A pool robot's carrying handle pivots on two pins, each of which can slide along a slot in a side wall. This part holds one pin in any of four places until a finger pushes it down. We need 60,000 a year.

Seen from outside: y along the slot from its middle, z up, x outward. Sizes in mm.

- Pin: round head, 17 across, between x = 152 and 158.6 while the handle is square to the walls, axis at z = 211.5; places y = ±14.5 and ±41. With the handle fully aslant (15°, both pins in outer places) the head reaches in to about x = 145. Fixed stops at y = ±49.8 hold it on the far side of the outer places.
- Wall: inner face x = 159, outer 161.5. A shelf at z = 220.3 to 223.4 takes all lifting load and reaches in to x = 148.2.
- Finger window above the shelf: y = ±18, open at the top; the wall round it ends at z = 239.8.
- Guides at y = ±31.75; back plate at x = 144.3; vertical stops at z = 189.5 and 235.5.
- Return spring: 7 across, upright at x = 155.1, about 6 N, top end at z = 203.
- Load: 100 N along the slot, either way.
- Pool water, sand, wet fingers.

The pin must be held sideways but released by a short push, so I use a notched bar that slides up and down. Acetal slides without grease in water, and moulding forms bar, notches and button in one piece.

Two notches, 17.3 to 17.7 mm wide with their draft, hold the inner places. In the outer places the head lies just beyond the bar's ends, 31.5 mm from the middle, with about 1 mm of play, so the bar needs no more length. The teeth end at z = 212 at their root, just above the pin's middle. A sideways push therefore meets an upright flank and can't cam the bar down.

The bar's foot is at z = 199, which gives 9.5 mm of travel to the stop. The teeth then lie at 202.5, half a millimetre under the head. The button starts 9.6 mm above the shelf, so it never stops the bar first. Raised dots give a wet finger grip.

Bar, teeth and button are cored from behind to keep the walls thin. A pocket in the foot takes the spring's end.

The model, in CadQuery:

```python
"""Handle lock. A notched bar that holds the handle's pin in one of four places; its button pushes it down.

The part is drawn lying on its back: the model's x, y and z are the brief's y, z and x.
"""

import cadquery as cq
from math import atan2, copysign, cos, radians, tan

SHELL = 2.5  # wall of covers
DRAFT = 1
DEEP = 0.6  # draft of deep cores
CHASSIS_X = 159
WALL_X = CHASSIS_X + SHELL
PIVOT_Z = 211.5
HEAD_D = 17
LINTEL_Z = (PIVOT_Z + HEAD_D / 2 + 0.3, 223.4)  # the shelf over the slot, on which the heads lift the robot
INNER_NOTCH = 14.5
LOCK_X, LOCK_Z, LOCK_TRAVEL, LOCK_HALF = 144.5, 199, 9.5, 31.5
SPRING_X, SPRING_Z = CHASSIS_X - 3.9, LOCK_Z + 4  # where the spring bears on the lock


def outline(corners, z=0.0, inset=0.0):
    """A closed wire at height z through corners (u, v) or (u, v, radius), moved inward by inset."""
    points = [cq.Vector(c[0], c[1], z) for c in corners]
    sense = copysign(1, sum(a.cross(b).z for a, b in zip(points, points[1:] + points[:1])))
    bends = []
    for k, corner in enumerate(corners):
        come = (points[k] - points[k - 1]).normalized()
        go = (points[(k + 1) % len(points)] - points[k]).normalized()
        turn = atan2(come.cross(go).z, come.dot(go))
        at = points[k] + cq.Vector(0, 0, sense).cross(come + go) * (inset / (1 + cos(turn)))
        r = corner[2] - inset * copysign(1, turn * sense) if len(corner) > 2 else 0
        reach = r * tan(abs(turn) / 2)
        middle = at + (go - come).normalized() * (r / cos(turn / 2) - r) if r else None
        bends.append((at - come * reach, middle, at + go * reach))
    edges = []
    for (start, middle, end), after in zip(bends, bends[1:] + bends[:1]):
        if middle is not None:
            edges.append(cq.Edge.makeThreePointArc(start, middle, end))
        edges.append(cq.Edge.makeLine(end, after[0]))
    return cq.Wire.assembleEdges(edges)


def taper(height, draft=DRAFT):
    return abs(height) * tan(radians(draft))


top, notch, front, half = PIVOT_Z + 0.5, HEAD_D / 2 + 0.1, CHASSIS_X - 0.2, LOCK_HALF  # the teeth stand above the head's middle, so that it can't cam them down
low, high = LINTEL_Z[1] + LOCK_TRAVEL + 0.1, 240.5  # of the button

# plate with its window
lock = cq.Workplane("XY", origin=(0, LOCK_Z, LOCK_X)).box(2 * half, 235.4 - LOCK_Z, 3, centered=(True, False, False))
lock = lock.cut(
    cq.Workplane("XY", origin=(0, top, LOCK_X)).box(48, LINTEL_Z[1] - 1 - top, 3, centered=(True, False, False))
)

# notched bar
lock = lock.union(
    cq.Workplane("XY", origin=(0, (LOCK_Z + top) / 2, LOCK_X + 3))
    .rect(2 * half, top - LOCK_Z)
    .extrude(front - LOCK_X - 3, taper=DEEP)
)
lock = lock.cut(
    cq.Workplane("XY", origin=(0, PIVOT_Z, LOCK_X))
    .pushPoints([(-INNER_NOTCH, 0), (INNER_NOTCH, 0)])
    .circle(notch)
    .extrude(front + 1 - LOCK_X, taper=-DRAFT)
)

# takes the spring's end
depth = front + 1 - (LOCK_X + 3)
width, length = 7.4, SPRING_Z - LOCK_Z + 1
lock = lock.cut(
    cq.Workplane("XY", origin=(0, SPRING_Z - length / 2, LOCK_X + 3))
    .rect(width, length)
    .workplane(offset=depth)
    .rect(width + 2 * taper(depth, DEEP), length + 2 * taper(depth, DEEP))
    .loft(ruled=True)
)
lock = lock.union(
    cq.Workplane("XY", origin=(0, (LOCK_Z + SPRING_Z + 1) / 2, LOCK_X + 3))
    .rect(2, SPRING_Z + 1 - LOCK_Z)
    .extrude(SPRING_X - 3.9 - (LOCK_X + 3), taper=DEEP)
)

# button
button = cq.Workplane("XY", origin=(0, (low + high) / 2, LOCK_X))
lock = lock.union(
    button.placeSketch(cq.Sketch().rect(35.2, high - low).vertices().fillet(2))
    .extrude(WALL_X - 0.3 - LOCK_X, taper=DRAFT)
)
for x in (148.5, 153, 157.5):  # grip dots
    lock = lock.union(
        cq.Workplane("XZ", origin=(0, high - 1, 0))
        .pushPoints([(4.5 * k, x) for k in range(-3, 4)])
        .circle(0.7)
        .extrude(-(1.14 - taper(x - LOCK_X)))
    )
lock = lock.cut(
    button.placeSketch(cq.Sketch().rect(30.8, high - low - 4).vertices().fillet(1))
    .extrude(WALL_X - 2.5 - LOCK_X, taper=DRAFT)
)

# cores in the back of the bar
middle = [(5, SPRING_Z + 2.4, 0.6), (3.8, top - 2, 0.6), (-3.8, top - 2, 0.6), (-5, SPRING_Z + 2.4, 0.6)]
outer = [(19.6, LOCK_Z + 2, 0.6), (half - 2, LOCK_Z + 2, 0.6), (half - 2, top - 2, 0.6), (25.2, top - 2, 0.6), (24.2, LOCK_Z + 7)]
inner = [(5.6, LOCK_Z + 1.8, 0.5), (10.4, LOCK_Z + 1.8, 0.5), (5.6, SPRING_Z + 1.8, 0.5)]
cores = [middle, *([(side * y, *rest) for y, *rest in core] for core in (outer, inner) for side in (1, -1))]
for core in cores:
    wires = [outline(core, LOCK_X), outline(core, front - 2, taper(front - 2 - LOCK_X, DEEP))]
    lock = lock.cut(cq.Workplane(obj=cq.Solid.makeLoft(wires, True)))

result = lock
```
